Between a ground steel base and the machined sole of a bearing pedestal, 97 by 62 mm, a gap of about 1 mm is left on purpose, and this part fills it so that the bearing's bore comes level with a second bearing 247 mm away. Four M6 screws, 82 by 46 mm apart about the sole's middle, pass through it and clamp with about 7.5 kN each; the right thickness is only known once each machine has been measured, coolant runs over the joint, and 300 machines are built a year.

An error of 0.1 mm here tips the axis by 0.1 mm in 247, too much for a milling table. So the thickness has to be ground for each machine, not picked from stock gauges.

I use one plate under the whole foot. Separate washers could end up unequal and twist the pedestal. The blank is laser cut from 1.5 mm DC01 sheet, and both faces are ground to the measured size, nominally 1 mm; the spare 0.5 mm cleans up both faces and covers a gap that comes out wider. Mild steel is enough: 30 kN over about 5,500 mm² is some 5.5 MPa. Left bare it would rust in the coolant, so it is blackened and oiled after grinding, which changes the thickness by a micron or so.

The outline is 95 by 60 mm, 1 mm inside the sole all round, with 4 mm corner chamfers, so no edge stands out. The holes are 6.6 mm, which lets the pedestal move a little while it finds its place.

CAD program (build123d, mm):

```python
"""Tail shim."""

from collections import namedtuple
from build123d import *

CLEAR = {3: 3.4, 4: 4.5, 5: 5.5, 6: 6.6, 25: 25.5}
BASE_T = 21
AXIS_Z = 129
SOLE, TAIL_SHIM = BASE_T - AXIS_Z, 1  # the tail has no dowels: it is clocked to the tilt axis on a shim that is ground to suit
Stand = namedtuple("Stand", "x sole foot leg rib screws dowels")
TAIL = Stand(118, SOLE + TAIL_SHIM, (97, 62), (64, 26), (32, 55), (82, 46), ())
FOOT_CORNER = 4

with BuildPart() as shim:
    with BuildSketch() as plan:
        Rectangle(TAIL.foot[1] - 2, TAIL.foot[0] - 2)
        chamfer(plan.vertices(), FOOT_CORNER)
        with GridLocations(TAIL.screws[1], TAIL.screws[0], 2, 2):
            Circle(CLEAR[6] / 2, mode=Mode.SUBTRACT)
    extrude(amount=TAIL_SHIM)

result = shim.part
```
